- Softens the blow when a compressor on rubber mounts sways against its stop.
- The compressor, 93 kg, has an upright lifting lug on top, 32 x 4 in plan. At rest the lug's middle is the datum.
- The stop is a level steel ledge round the lug, with a slot of 36 x 8. Its flat top reaches 30 to each side along the lug, and 16 across it.
- The part is glued onto this ledge. The ledge's screws have 1.25 of play either way, and it is centred on the lug before they are tightened.
- In normal running the lug shakes by up to 0.8 either way, and must touch nothing.
- At a start or in an earthquake it must meet this part before it meets the steel, 2 away.
- Warm, dry air above the compressor.
- 400 a year.

The lug needs free play for its running shake, then something soft, then steel. A flat rubber frame with a slot does the middle part.

The slot is 34 x 6, which leaves 1 mm on every side of the lug. That is more than the 0.8 shake and half of the 2 mm to the steel. The rubber therefore takes the last millimetre, and the ledge takes whatever force remains. Only the glue holds the pad against the lug's push: a loose pad would slide ahead of the lug and let it strike the steel unsoftened. The gap beats the shake by only 0.2, which a pad glued slightly off the ledge's middle would use up. So the ledge is centred by the pad's slot, with 1 mm shims between lug and rubber until its screws are tight.

The pad is 56 x 30, so it lies wholly on the ledge's flat. Round the slot it keeps 11 to 12 of rubber. One millimetre of squeeze is then only about a tenth of its width, which it can repeat without tearing. It is 6 thick, which gives the thin lug a broad face to strike.

EPDM sheet stands the warmth. A steel-rule die cuts outline and slot in one stroke. Corners of 3 outside and 1 in the slot keep tears from starting.

The part in CadQuery (millimetres):

```python
"""Snubber pad."""

import cadquery as cq

PAD_CORNER = 3
LIFTING_LUG = (32, 4)
SNUBBER_PAD = (56, 30, 6)
SNUBBER_PLAY = (1, 2)


def slab(width, height, zs, corner):
    """A rectangle about a centre, between two heights."""
    return (
        cq.Workplane("XY", origin=(0, 0, zs[0]))
        .rect(width, height)
        .extrude(zs[1] - zs[0])
        .edges("|Z")
        .fillet(corner)
    )


def lug_slot(play, zs):
    return slab(*(size + 2 * play for size in LIFTING_LUG), zs, corner=play)


pad = slab(*SNUBBER_PAD[:2], (0, SNUBBER_PAD[2]), corner=PAD_CORNER)
pad = pad.cut(lug_slot(SNUBBER_PLAY[0], (0, SNUBBER_PAD[2])))

result = pad
```
